A drone motor needs a rotating housing that joins its magnet ring, shaft and propeller, at up to 4,800 rpm with 50 N of thrust and 1.4 N m. Measured down from the propeller hub's face, the shaft's bearing stack presses from below at 5 mm, the windings begin at 6.5 mm, the 40 g steel magnet ring, 65 mm across, lies from 8 to 20 mm, and the fixed base has a dish 63 mm across at 23 mm and a bearing post 22 mm across that reaches up to 6 mm. The 8 mm shaft has an 11 mm head on top, the hub, 54 mm long and 18 mm wide, is held by two M3 screws 9 mm from the axis, its two blade nuts with 7 mm washers hang 20 mm from the axis on the same line, and cooling air must leave upward; 600 are needed a year.

The magnet ring brings its own steel, so the housing can be aluminium. It is turned from bar, which keeps shaft bore and magnet seat true to each other; vents and threads follow on the mill.

The wall round the magnets is 1 mm thick. At 4,800 rpm the ring pulls it with about 50 N of hoop force, only 4 MPa over the ring's 12 mm. A shoulder sets the ring's height.

The roof is 5 mm thick: enough thread for the hub's M3 screws, and 1.5 mm clear of the windings. The fixed bearing post is only 1 mm below it, right under these screws, so they must not stand out underneath. The shaft is pressed into the roof, and the shaft's head above it takes the thrust. Eight 12 mm vents on a 22 mm radius leave webs of 4.8 mm. Two of them surround the blade nuts and give them room, so the hub sits flat; it all but closes these two, and the other six let the air out. Two fine grooves and a bevel finish the outside.

CAD program (build123d, mm):

```python
"""Bell. Z is the rotor's axis and points up; the hub's face is at z = 37."""

import math
from build123d import *

BEARING_BORE = 8
BELL_D, BELL_Z, BELL_ROOF, BELL_TOP, BELL_VENT_R, BELL_VENT_D = 67, 14, 32, 37, 22, 12
BELL_SEAMS, BELL_CONE = ((16.5, 0.5, 0.2), (33, 0.7, 0.4)), (1.5, 3.6)  # height, width, depth; in, down
MAGNET_D, MAGNET_Z, MAGNET_H = 65, 17, 12
HUB_SCREW_X = 9
ADD = Mode.ADD
CUT = Mode.SUBTRACT
STANDING = (Align.CENTER, Align.CENTER, Align.MIN)


def polar(r, angle):
    return r * math.cos(math.radians(angle)), r * math.sin(math.radians(angle))


def corners(x, y):
    return [(x, y), (-x, y), (-x, -y), (x, -y)]


def outline(points, plane=Plane.XY):
    """A polygon; a third number rounds that corner."""
    if sum(a[0] * b[1] - a[1] * b[0] for a, b in zip(points, [*points[1:], points[0]])) < 0:
        points = points[::-1]
    with BuildSketch(plane) as drawn:
        Polygon(*(p[:2] for p in points), align=None)
        for r in sorted({p[2] for p in points if len(p) > 2}):
            vertices = drawn.vertices()
            fillet([vertices.sort_by_distance((p[0], p[1], 0))[0] for p in points if p[2:] == (r,)], r)
    return drawn.sketch


def holes(points, d, z=0, depth=20):
    with Locations(*((x, y, z) for x, y in points)):
        Cylinder(d / 2, depth, align=STANDING, mode=CUT)


def turned(profile, mode=ADD):
    revolve(outline(profile, Plane.XZ), Axis.Z, mode=mode)


BELL_OUTSIDE = [(BELL_D / 2, BELL_Z), (BELL_D / 2, BELL_TOP - BELL_CONE[1]), (BELL_D / 2 - BELL_CONE[0], BELL_TOP)]
BELL_INSIDE = [(MAGNET_D / 2 + 0.3, BELL_Z), (MAGNET_D / 2, BELL_Z + 0.3), (MAGNET_D / 2, MAGNET_Z + MAGNET_H), (MAGNET_D / 2 - 1, MAGNET_Z + MAGNET_H), (MAGNET_D / 2 - 1, BELL_ROOF),
               (BEARING_BORE / 2, BELL_ROOF), (BEARING_BORE / 2, BELL_TOP - 0.3), (BEARING_BORE / 2 + 0.3, BELL_TOP)]
HUB_SCREWS = [(-HUB_SCREW_X, 0), (HUB_SCREW_X, 0)]

with BuildPart() as part:
    turned(BELL_OUTSIDE + BELL_INSIDE[::-1])
    for height, width, depth in BELL_SEAMS:
        turned([(BELL_D / 2 + x, height + z) for x, z in corners(depth, width / 2)], CUT)
    holes([polar(BELL_VENT_R, 45 * k) for k in range(8)], BELL_VENT_D, BELL_ROOF)  # two of them take the blades' nuts
    holes(HUB_SCREWS, 3, BELL_ROOF)

result = part.part
```
